- Lower skin of the left inner wing panel, 426 long, on an unmanned aircraft.
- Datum: leading edge at the panel's inboard end; distances aft and outboard, in mm.
- Outside shape: chord 400 inboard and 362 outboard; deepest at 30 % of the chord, 20 and 18 below the chord line.
- Bonds to ribs starting 0, 104, 210, 354 and 420 outboard, to lengthwise stringers up to 56 apart that end at 359 outboard, and to the upper skin at nose and tail.
- Two boom clamps, 16 thick, hang through it at 183 and 279 aft. The skin goes on over them from below; they reach from 362 to 410 outboard.
- M4 screws with 7 mm heads are driven up at 113 aft, 154 and 264 outboard.
- A 4 mm cable leaves at 155 aft, 382 outboard.
- Air load about 920 Pa; sun and rain. 60 a year.

Spars and ribs carry the bending, so this skin only has to hold its shape and pass air load to them. Formed ASA sheet passes the air load and stands sunlight, but does not hold its shape when warm. The shape is just 20 mm deep in a 400 mm chord, an easy draw.

At 0.9 mm thick, the widest bay, 60 mm between the last two ribs, sees only about 2 MPa under 920 Pa. Buckling and warmth matter more than strength, and there ASA falls short. Between stringers 56 apart the skin buckles at about 0.1 % squeeze, and ASA outgrows the aluminium spar by that much in some 14 °C of warming. The stringers stop short of this last bay. Held only at its two ribs, the skin there buckles at about 0.08 %, after some 11 °C, so as drawn the whole skin will ripple in hot weather. Before it is made, change the ASA to glass cloth and epoxy, laid up in a mould to the same 0.9 mm and painted against the sun. That grows about 15 millionths per °C to aluminium's 23, so warming no longer squeezes it between the ribs, and 40 °C of cooling does so by only 0.03 %, about half of what buckles it. It adds some 110 g. The upper skin, bonded to this one, must change with it.

The openings are routed after forming. Each clamp gets a 20 × 56 mm window, 2 mm clear fore and aft and 4 mm at each end, because its widest part has to pass when the skin is offered up. Two 10 mm holes let the 7 mm screw heads and their key through, and a 14 mm hole passes the cable with room for its bend.

CAD program (CadQuery, mm):

```python
"""Inner bottom skin left. x points forward, y outboard, z up from the chord line; the leading edge at the panel's inboard end is at (0, 146, 0)."""

import math
import cadquery as cq

Z = cq.Vector(0, 0, 1)
SKIN = 0.9
SEAM = 0.09
WING_X = 38
ROOT_Y = 146
JOINT_Y = 572
TIP_Y = 1798
ROOT_CHORD, TIP_CHORD, TIP_LEAD = 400, 252, -34
ROOT_CREST, TIP_CREST = 20, 11.5  # below the chord
SPAR_X = -113
LOCK_Y = (300, 410)
LEAD_X = -160
BOOM_Y = 528
CLAMP_X = (-145, -241)
CLAMP_T = 16
FLAP_CHORD = 60
NOSE_R = 8.5
HINGE_Z = 5


def between(a, b, share):
    return a + (b - a) * share


def span_share(y):
    return (y - ROOT_Y) / (TIP_Y - ROOT_Y)


def trailing_edge(y):
    return between(-ROOT_CHORD, TIP_LEAD - TIP_CHORD, span_share(y))


HINGE_SWEEP = math.degrees(math.atan2(trailing_edge(TIP_Y) - trailing_edge(ROOT_Y), TIP_Y - ROOT_Y))


def half_foil(d, length, crest, at_hinge):
    """Height of one side of an aerofoil, d behind its nose: a NACA nose to the crest at 30 %, a cubic to the hinge line, then a straight wedge."""
    front, hinge, slope = 0.3 * length, length - FLAP_CHORD, (1.5 * SEAM - at_hinge) / FLAP_CHORD
    if d <= front:
        s = d / length
        return crest * (0.2969 * s ** 0.5 - 0.126 * s - 0.3516 * s ** 2 + 0.2843 * s ** 3 - 0.1015 * s ** 4) / 0.10003
    if d >= hinge:
        return at_hinge + slope * (d - hinge)
    t = (d - front) / (hinge - front)
    return between(crest, at_hinge, t * t * (3 - 2 * t)) + slope * (hinge - front) * t * t * (t - 1)


def wing_face(u, y):
    """The inside of the lower wing skin; u runs from nose to tail."""
    ends = [
        cq.Vector(
            lead - SKIN - (c - SKIN) * u * u,
            y,
            -half_foil((c - SKIN) * u * u, c - SKIN, crest - SKIN, NOSE_R - SKIN - HINGE_Z),
        )
        for lead, c, crest in ((0, ROOT_CHORD, ROOT_CREST), (TIP_LEAD, TIP_CHORD, TIP_CREST))
    ]
    return between(*ends, span_share(y))


def surface(u, y):
    """A point of the surface, its outward normal, and its way onward for each millimetre of y."""
    back = max(u - 1e-4, 0)
    along = wing_face(back + 2e-4 if u else 1e-7, y) - wing_face(back, y)
    onward = (wing_face(u, y + 0.005) - wing_face(u, y - 0.005)) * 100
    return wing_face(u, y), along.normalized().cross(onward).normalized(), onward


def ring(y, wall, count=16):
    """Points round section y, wall outside the surface, from the seam at the nose."""
    points = []
    for k in range(count + 1):
        p, normal, onward = surface(k / count, y)
        p = p + normal * wall
        points.append(p + onward * (y - p.y))
    return [cq.Vector(points[0].x, y, -SEAM), *points[1:]]


def curve(points):
    """A spline through a ring, which leaves the parting square."""
    first = (points[1] - points[0]) * 2 - (points[2] - points[0]) * 0.5
    last = (points[-1] - points[-2]) * 2 - (points[-1] - points[-3]) * 0.5
    return cq.Edge.makeSpline(
        points, tangents=[Z * first.dot(Z), last], parameters=[float(k) for k in range(len(points))], scale=False
    )


def foil_skin(start, end):
    """The lower skin of the wing, from the seam at its nose to its trailing edge."""
    wires = []
    for y in (start, end):
        inner, outer = ring(y, 0), ring(y, SKIN)
        wires.append(cq.Wire.assembleEdges([
            curve(inner),
            cq.Edge.makeLine(inner[-1], outer[-1]),
            curve(outer),
            cq.Edge.makeLine(outer[0], inner[0]),
        ]))
    return cq.Solid.makeLoft(wires, True)


CLAMP_WINDOW = (CLAMP_T + 4, 56, 3.4)  # length, width, corner
CLAMP_WINDOW_Y, LOCK_ACCESS_D, BOOM_LEAD_D = BOOM_Y + 4, 10, 14
TAIL_TRIM = 0.6

# All that lies behind the trimmed tail, in the hinge's frame
aft = (
    cq.Workplane("XY")
    .box(200, 4000, 200)
    .translate((TAIL_TRIM - FLAP_CHORD - 100, 0, 0))
    .rotate((0, 0, 0), (0, 0, 1), -HINGE_SWEEP)
    .translate((trailing_edge(ROOT_Y) + FLAP_CHORD, ROOT_Y, HINGE_Z))
)

clamp_windows = (
    cq.Workplane("XY")
    .pushPoints([(x - WING_X, CLAMP_WINDOW_Y) for x in CLAMP_X])
    .rect(CLAMP_WINDOW[0], CLAMP_WINDOW[1])
    .extrude(-40)
    .edges("|Z")
    .fillet(CLAMP_WINDOW[2])
)
lock_access = (
    cq.Workplane("XY")
    .pushPoints([(SPAR_X, y) for y in LOCK_Y])
    .circle(LOCK_ACCESS_D / 2)
    .extrude(-40)
)
boom_lead = cq.Workplane("XY").center(LEAD_X + 5, BOOM_Y).circle(BOOM_LEAD_D / 2).extrude(-40)

result = (
    cq.Workplane(obj=foil_skin(ROOT_Y, JOINT_Y))
    .cut(aft)
    .cut(clamp_windows)
    .cut(lock_access)
    .cut(boom_lead)
)
```
